Outer cover of a toy car's wheel that has free rollers round its rim. It traps the outer row of rollers and takes the screw that holds the wheel on.

Datum: plane of the outer roller pins, on the axle; z outward.

- Rollers: four, 90° apart, on 2 × 36 mm pins 34 mm from the axle; bodies 28.6 mm long, 17 mm across. A carrier behind holds the other half of each pin.
- The wheel rolls on a 42.5 mm radius, dipping to 42.2 mm; only rollers may touch the floor.
- Two hollow carriers lie back to back between the face and the rear cover. The outer one is open toward the face, and its 1.1 mm floor begins at z −9.15. Both floors have 5.7 mm holes at radii 10.5 and 13 mm in turn, 90° apart from 22.5° (anticlockwise from a roller, seen from outside).
- Rear cover: 5.6 mm sockets on those holes, floors at z −12.55. 2.6 mm screws come through to z −6.35.
- Axle end: z 0.75, tapped for an M2.5 × 8 screw with a 5 mm head.
- Pull: 90 N outward.
- 400,000 a year.

The pins must be trapped without glue, so the face has half-round grooves in four rim heads and the carrier closes them. The heads reach a radius of 41.4 mm, 0.8 mm short of the floor at the wheel's lowest dip.

Four long bosses, 5.4 mm across, pass through the carriers and nest in the rear cover. They align the whole stack, and each screw bites 6.2 mm into its boss. Their two radii follow the holes, so the face fits only in the right positions. Ribs beside the bosses bear on the outer carrier, so the screws clamp it in the stack.

The hub screw clamps a 2 mm seat against the axle, and its head lies sunk in a well. The 90 N pull goes through that seat.

ABS at 1.1 mm wall, injection moulded and parted in the pin plane, keeps the wheel light. Ribbed spokes stiffen it.

CAD program (CadQuery, mm):

```python
"""Wheel face. Its four bosses pass through both carriers and nest in the back; their ribs bear on the outer carrier."""

import math
import cadquery as cq

WHEEL_WALL = 1.1
DRAFT, RIB_DRAFT = 1.5, 0.6
PILOT_D = 2.05
CLEAR_D = 2.9
WELL_D = 5.6
BOSS_D = 5.4
WELL_BOSS_D = 8.2
NEST = 1.2
HEX_TURN = 22.5                              # fits both rows of a wheel
ROW = 10.25
STAGGER = 45
ROLLER_AT = 34
ROLLERS = 4
PIN_D, ROLLER_PIN_L = 2, 36
HUB_R, CAP_R, RIM_R, RIM_IN, GAP = 23.5, 16.5, 41, 32, 14.5
HEAD_H, SPOKE_H, SPOKE_W = 6.5, 5, 9
WHEEL_SCREW_R = (10.5, 13)
AXLE_END = 11


def tan(a):
    return math.tan(math.radians(a))


def polar(r, a):
    return r * math.cos(math.radians(a)), r * math.sin(math.radians(a))


def post(x, y, tip, root, d, draft=RIB_DRAFT):
    """A boss or cored hole along Z: d at its tip, growing toward its root."""
    high = abs(root - tip)
    return cq.Workplane(obj=cq.Solid.makeCone(
        d / 2, d / 2 + high * tan(draft), high, cq.Vector(x, y, tip), cq.Vector(0, 0, root - tip)))


def rib(x0, x1, y0, y1, tip, root, draft=RIB_DRAFT):
    """A rectangular pad along Z: the outline at its tip, growing toward its root."""
    high = abs(root - tip)
    grow = 2 * high * tan(draft)
    at = cq.Plane(((x0 + x1) / 2, (y0 + y1) / 2, root), (1, 0, 0), (0, 0, tip - root))
    return cq.Workplane(at).rect(x1 - x0 + grow, y1 - y0 + grow).extrude(high, taper=draft)


def turned(profile):
    """A solid of revolution from (radius, place along the axis)."""
    return cq.Workplane("XZ").polyline(profile).close().revolve(360, (0, 0, 0), (0, 1, 0))


def turn(body, angle):
    return body.rotate((0, 0, 0), (0, 0, 1), angle)


def around(body, count=ROLLERS, start=0):
    """Copies of a body, evenly spaced about Z."""
    return cq.Workplane().newObject([turn(body, start + 360 / count * k).val() for k in range(count)])


def half_row(hub_h, inset):
    """Hub, spokes and rim heads of half a roller row, from the plane of its pins."""
    band = [(RIM_R - inset, 0)] if inset else [(RIM_R + 0.4, 0), (RIM_R + 0.35, 2), (RIM_R - 0.15, 2.3)]      # round the middle of each head
    rim = turned([
        (RIM_IN + inset, 0),
        *band,
        (RIM_R - 0.3 - inset, HEAD_H - 2 - inset / 2),
        (RIM_R - 2 - inset / 2, HEAD_H - inset),
        (RIM_IN + 0.3 + inset, HEAD_H - inset),
    ])
    edge = GAP + HEAD_H * tan(1) + inset
    head = rim.intersect(rib(edge, 50, edge, 50, HEAD_H + 1, 0, 1))
    spoke = rib(HUB_R - 4, RIM_IN + 3, inset - SPOKE_W / 2, SPOKE_W / 2 - inset, SPOKE_H - inset, 0, DRAFT)
    return (
        post(0, 0, hub_h - inset, 0, 2 * (HUB_R - inset), DRAFT)
        .union(around(head))
        .union(around(spoke, start=STAGGER))
    )


def row_shell(hub_h):
    pin = (
        cq.Workplane("XZ", origin=(ROLLER_AT, 0, 0))
        .circle((PIN_D + 0.04) / 2)
        .extrude(ROLLER_PIN_L / 2 + 0.1, both=True)
    )
    return half_row(hub_h, 0).cut(half_row(hub_h, WHEEL_WALL)).cut(around(pin))


def add_spoke_ribs(body):
    """Two ribs along each spoke, and the arc that they meet on its head."""
    top, r = HEAD_H + 0.6, RIM_IN + 4.6
    arc = turned([(r - 1.3, HEAD_H - 0.2), (r + 1.3, HEAD_H - 0.2), (r + 0.5, top), (r - 0.5, top)])
    body = body.union(around(arc.intersect(rib(GAP + 2.5, 50, GAP + 2.5, 50, top + 1, 0, 1))))
    for y in (-2.6, 2.6):
        for start, end, root in ((HUB_R - 1.3, RIM_IN + 0.4, SPOKE_H - 0.3), (RIM_IN, r, HEAD_H - 0.4)):
            body = body.union(around(rib(start, end, y - 0.4, y + 0.4, top - 0.2, root, 14), start=STAGGER))
    return body


def wheel_screws(turn):
    return [polar(WHEEL_SCREW_R[k % 2], turn + 90 * k) for k in range(4)]


hub_h, cap_h, floor, tip = 5.8, 7.3, WHEEL_WALL - ROW, -ROW - WHEEL_WALL - NEST

face = add_spoke_ribs(row_shell(hub_h))
face = face.union(turned([
    (0, hub_h - 1), (CAP_R, hub_h - 1), (CAP_R - 0.2, 8.5), (CAP_R - 1.8, 8.5), (CAP_R - 2, cap_h), (0, cap_h),
]))
face = face.cut(post(0, 0, cap_h - WHEEL_WALL, 0, 2 * (CAP_R - 1.8), DRAFT))

grow = tan(RIB_DRAFT)
ray = (
    cq.Workplane("XY", origin=(0, 0, cap_h - 0.2))
    .polyline([
        (4.6 - grow, -0.3 - grow),
        (CAP_R - 1 + grow, -0.75 - grow),
        (CAP_R - 1 + grow, 0.75 + grow),
        (4.6 - grow, 0.3 + grow),
    ])
    .close()
    .extrude(1, taper=RIB_DRAFT)
)
face = face.union(around(ray, 20))
face = face.union(around(rib(CAP_R + 1.6, HUB_R - 2, -1.5, 1.5, hub_h + 1.1, hub_h - 0.2, 5), 20))

for x, y in wheel_screws(HEX_TURN):
    face = face.union(post(x, y, tip, cap_h - 0.5, BOSS_D))
for k, r in enumerate(2 * WHEEL_SCREW_R):
    face = face.union(turn(rib(r - 0.45, r + 0.45, -3.8, 3.8, floor, cap_h - 0.5), HEX_TURN + 90 * k))
face = face.union(post(0, 0, AXLE_END - ROW, cap_h - 0.5, WELL_BOSS_D))

for x, y in wheel_screws(HEX_TURN):
    face = face.cut(post(x, y, 5.6, tip, PILOT_D - 0.28))
face = face.cut(post(0, 0, AXLE_END - ROW + 2, 9, WELL_D))
face = face.cut(cq.Workplane("XY").circle(CLEAR_D / 2).extrude(9))

result = face
```
